One sheet of a servo motor's stator core, which is 120 mm long and carries the winding round a six-pole magnet rotor.
- Rotor: 76 across over its bandage, turning at up to 3,000 rpm; about 0.75 T in the gap.
- Winding: nine coils, each spanning 60°, with every coil side in a slot of its own; 32 wires of 1.18 mm per slot, plus insulation, fed in from the bore.
- Housing: bore 122. The stack is glued in, so it must slip in freely.
- A 4 mm pin stands 1.4 into that bore and must fix the stack's angle, midway between two slots.
- Peak torque 44 N m; windings up to 155 °C.
- 360,000 sheets a year.

At 3,000 rpm six poles give 150 Hz, for which 0.5 mm M400-50A is thin enough. At 360,000 sheets a year a progressive die is the natural way: it punches slots and notch, then the bore, and blanks the ring.

Nine coils with two sides each make 18 slots. The teeth are 6.3 mm wide with parallel flanks. Each gathers 13.4 mm of the bore's rim, so it carries 0.75 × 13.4 / 6.3 = 1.6 T, near the useful limit of the steel. Nearly 10 mm of yoke behind the slots stays at about 1.5 T.

The slot's area is about 104 mm² for 35 mm² of copper, which leaves room for insulation and hand winding. Its 2.6 mm mouth lets the wires in.

The 77 mm bore leaves 0.5 mm round the rotor. The rim is 0.14 mm under the housing's bore, for the glue. The notch, 4.2 wide and 1.8 deep, lies behind a tooth, where the yoke has steel to spare.

CAD program (build123d, mm):

```python
"""Stator lamination."""

import math
from build123d import *

STATOR_PIN_D = 4
SHEET = 0.5
STATOR_D, STATOR_BORE, STATOR_PLAY = 122, 77, 0.14  # bonded in, since a warm aluminium housing loses its grip on a punched rim
SLOTS, TOOTH_W, SLOT_TOP, SLOT_BOTTOM, SLOT_MOUTH, SLOT_CORNER, PUNCH_CORNER = 18, 6.3, 40, 51, 2.6, 1.5, 0.3
SLOT_ANGLE = 360 / SLOTS
FIRST_SLOT = 60
NOTCH_ANGLE, NOTCH_DEPTH, NOTCH_PLAY = 90, 1.8, 0.2  # behind a tooth, for the housing's pin
LINER_BEND = 2.4


def rounded(points):
    """Each corner of a closed outline as (start, middle, end) of its arc; a sharp corner is one point."""
    corners = []
    for before, p, after in zip(points[-1:] + points[:-1], points, points[1:] + points[:1]):
        corner = Vector(*p[:2])
        if len(p) == 2:
            corners.append((corner,))
            continue
        u, v = ((Vector(*q[:2]) - corner).normalized() for q in (before, after))
        half = math.acos(u.dot(v)) / 2
        corners.append((corner + u * (p[2] / math.tan(half)), corner + (u + v).normalized() * (p[2] / math.sin(half) - p[2]), corner + v * (p[2] / math.tan(half))))
    return corners


def outline(points, plane=Plane.XY):
    """A closed sketch through (u, v) points; a third number rounds that corner."""
    corners = rounded(list(points))
    arcs = [Edge.make_three_point_arc(*c) for c in corners if len(c) == 3]
    lines = [Edge.make_line(a[-1], b[0]) for a, b in zip(corners, corners[1:] + corners[:1]) if (a[-1] - b[0]).length > 1e-6]
    face = Face(Wire(arcs + lines))
    return plane * (face if face.normal_at().Z > 0 else -face)


def slot_flank(x, inset=0):
    """Half the slot's width at x; the teeth have parallel flanks."""
    a = math.radians(SLOT_ANGLE / 2)
    return x * math.tan(a) - (TOOTH_W / 2 + inset) / math.cos(a)


def slot_sketch(top, inset=0):
    """The room of the slot on +x, from top outward; what lies in it rounds the two outer corners."""
    bottom, bend = SLOT_BOTTOM - inset, [LINER_BEND - inset] if inset else []
    return outline([(top, -slot_flank(top, inset)), (bottom, -slot_flank(bottom, inset), *bend), (bottom, slot_flank(bottom, inset), *bend), (top, slot_flank(top, inset))])


def slot_punch():
    with BuildSketch() as punch:
        add(slot_sketch(SLOT_TOP))
        chamfer(punch.vertices().group_by(Axis.X)[0], PUNCH_CORNER)
        chamfer(punch.vertices().group_by(Axis.X)[-1], SLOT_CORNER)
        with Locations((SLOT_TOP, 0)):
            Rectangle(2 * (SLOT_TOP - STATOR_BORE / 2 + 1), SLOT_MOUTH)
    return punch.sketch


def notch_punch(rim_d, pin_d, depth, angle=0):
    """The notch in a lamination's rim, for the pin that clocks its stack."""
    with BuildSketch() as punch:
        with PolarLocations((rim_d - STATOR_PLAY) / 2 - depth, 1, angle):
            RectangleRounded(depth + 2 * PUNCH_CORNER, pin_d + NOTCH_PLAY, PUNCH_CORNER, align=(Align.MIN, Align.CENTER))
    return punch.sketch


STATOR_NOTCH = (STATOR_D, STATOR_PIN_D, NOTCH_DEPTH, NOTCH_ANGLE - FIRST_SLOT)

punch, notch = slot_punch(), notch_punch(*STATOR_NOTCH)
with BuildPart() as lamination:
    with BuildSketch():
        Circle((STATOR_D - STATOR_PLAY) / 2)
        Circle(STATOR_BORE / 2, mode=Mode.SUBTRACT)
        with PolarLocations(0, SLOTS):
            add(punch, mode=Mode.SUBTRACT)
        add(notch, mode=Mode.SUBTRACT)
    extrude(amount=SHEET)

result = lamination.part
```
